This wheel turns one axis of a fire water monitor, and as the same wheel serves both axes, 800 are needed a year. Measured from its axis, it fits a 79.95 mm hub between shoulders 14 mm apart, is driven by a key 8 mm wide and 14 mm long whose top stands at 43 mm, and meshes at 77.23 mm with a hardened single-start worm (module 2.5, pitch diameter 29 mm, lead angle 4.95°) at 50:1, inside a greased chamber of 134 mm bore; on one axis it also holds an 8 mm stop pin, 49 mm out and opposite the key. It works at 60 N·m and 11°/s, and must hold 175 N·m at rest when someone leans on the nozzle.

The worm is hard steel and slides on every tooth, so the wheel is phosphor bronze. The blank is turned, the keyway broached, and the hob fed in radially.

The rim is first turned hollow to 14.5 mm radius, and the radial feed cuts teeth that follow the hollow. Over the 14 mm width the teeth wrap 2 × asin(7 / 14.5) = 58° of the worm and touch it along lines. A plain spur rim would touch at points and wear there.

The worst load is 175 / 0.0627 = 2.8 kN at the pitch line. On a root 5.2 mm thick and 14 mm wide that bends one tooth with about 138 MPa if no neighbour helps, which is high for bronze but only a rare, static load.

The 133 mm outside diameter clears the chamber by 0.5 mm. Fourteen 10 mm holes on the pin's circle save about 135 g; none is drilled at the keyway, nor at the pin, whose hole is 7.98 mm for a press fit.

The part in build123d (millimetres):

```python
"""Worm wheel. Throated: its teeth wrap 58 degrees of the worm and touch it along lines, with 290 MPa if one tooth carries 60 N m."""

import math
from build123d import *

SEAT_D = 80
KEY_W = 8
KEY_H = 7
KEY_SUNK = 4
MODULE, WHEEL_TEETH, WHEEL_W, WHEEL_BACKLASH = 2.5, 50, 14, 0.2
WORM_PITCH_D = 29
LEAD_ANGLE = math.degrees(math.asin(MODULE / WORM_PITCH_D))  # under 5 degrees: it holds the aim without a brake
LEAD = math.pi * MODULE / math.cos(math.radians(LEAD_ANGLE))
WHEEL_PITCH_D = WHEEL_TEETH * LEAD / math.pi
CENTRES = (WHEEL_PITCH_D + WORM_PITCH_D) / 2
WHEEL_D, THROAT_AT, THROAT_R = 133, CENTRES + MODULE, WORM_PITCH_D / 2  # the rim is hollowed round the worm
PIN_R = 49
PIN_D = 8
WHEEL_HOLES, WHEEL_HOLE_D = 16, 10  # on the pin's circle; none at the pin or at the keyway
FIT = 0.02


def polar(radius, angle):
    return radius * math.cos(math.radians(angle)), radius * math.sin(math.radians(angle))


def broken(profile):
    """A lathe profile of (diameter, z) corners; a third number chamfers that corner."""
    points = []
    for k, (d, z, *edge) in enumerate(profile):
        for d_next, z_next, *_ in (profile[k - 1], profile[k + 1]) if edge else ():
            share = edge[0] / math.hypot((d_next - d) / 2, z_next - z)
            points.append((d + (d_next - d) * share, z + (z_next - z) * share))
        points += [] if edge else [(d, z)]
    return points


def half_section(outside, inside=None):
    """The face that is revolved about z; both profiles run toward +z."""
    inside = inside or [(0, outside[0][1]), (0, outside[-1][1])]
    with BuildSketch(Plane.XZ) as section:
        Polygon(*[(d / 2, z) for d, z in dict.fromkeys(broken(outside) + broken(inside)[::-1])], align=None)
    return section.sketch


def tube_profiles(outer, inner, length, edge=0.5):
    return ([(outer - 2 * edge, 0), (outer, edge), (outer, length - edge), (outer - 2 * edge, length)],
            [(inner + 2 * edge, 0), (inner, edge), (inner, length - edge), (inner + 2 * edge, length)])


def gear_outline(teeth, module, backlash, helix=0, shift=0, spare=0):
    """Involute teeth, one of them on +x; shift moves the cutter outward, and spare lengthens the tips."""
    lean = math.cos(math.radians(helix))
    pitch, pressure = teeth * module / lean / 2, math.atan(math.tan(math.radians(20)) / lean)
    base, tip, root = pitch * math.cos(pressure), pitch + module + shift + spare, pitch - 1.25 * module + shift

    def half(r):
        roll = math.acos(min(base / r, 1))
        return math.degrees(math.pi / 2 / teeth + (shift * math.tan(pressure) - backlash / 2) / pitch + math.tan(pressure) - pressure - math.tan(roll) + roll)

    radii = [root, (max(base, root) + pitch) / 2, tip]
    with BuildSketch() as outline:
        with BuildLine():
            for k in range(teeth):
                at, step = 360 * k / teeth, 360 / teeth
                ThreePointArc(*[polar(r, at - half(r)) for r in radii])
                ThreePointArc(*[polar(tip, at + side * half(tip)) for side in (-1, 0, 1)])
                ThreePointArc(*[polar(r, at + half(r)) for r in radii[::-1]])
                ThreePointArc(polar(root, at + half(root)), polar(root, at + step / 2), polar(root, at + step - half(root)))
        make_face()
    return outline.sketch


WHEEL_BLANK = tube_profiles(WHEEL_D, SEAT_D, WHEEL_W, 0.4)
WHEEL_KEYWAY = SEAT_D / 2 + KEY_H - KEY_SUNK + 0.3
WHEEL_HOLES_AT = [polar(PIN_R, 360 * k / WHEEL_HOLES) for k in range(WHEEL_HOLES) if 2 * k % WHEEL_HOLES]


def throat(z):
    """The teeth at a height z in the wheel's width: how far the worm stands back, the backlash, which is eased toward the faces, and the twist."""
    off = z - WHEEL_W / 2
    shift = THROAT_R - math.sqrt(THROAT_R ** 2 - off ** 2)
    return shift, WHEEL_BACKLASH + shift / 6, math.degrees(2 * off * math.tan(math.radians(LEAD_ANGLE)) / WHEEL_PITCH_D)


sections = []
for z in [WHEEL_W * k / 4 for k in range(5)]:
    shift, backlash, twist = throat(z)
    sections.append(Pos(0, 0, z) * Rot(0, 0, twist) * gear_outline(WHEEL_TEETH, MODULE, backlash, LEAD_ANGLE, shift, 0.5))
with BuildPart() as blank:
    revolve(half_section(*WHEEL_BLANK), Axis.Z)
    with Locations((0, 0, WHEEL_W / 2)):
        Torus(THROAT_AT, THROAT_R, mode=Mode.SUBTRACT)
with BuildPart() as wheel:
    loft(sections)
    add(blank.part, mode=Mode.INTERSECT)
    Box(WHEEL_KEYWAY, KEY_W, WHEEL_W, align=(Align.MAX, Align.CENTER, Align.MIN), mode=Mode.SUBTRACT)
    with Locations((PIN_R, 0)):
        Hole((PIN_D - FIT) / 2)
    with Locations(*WHEEL_HOLES_AT):
        Hole(WHEEL_HOLE_D / 2)

result = wheel.part
```
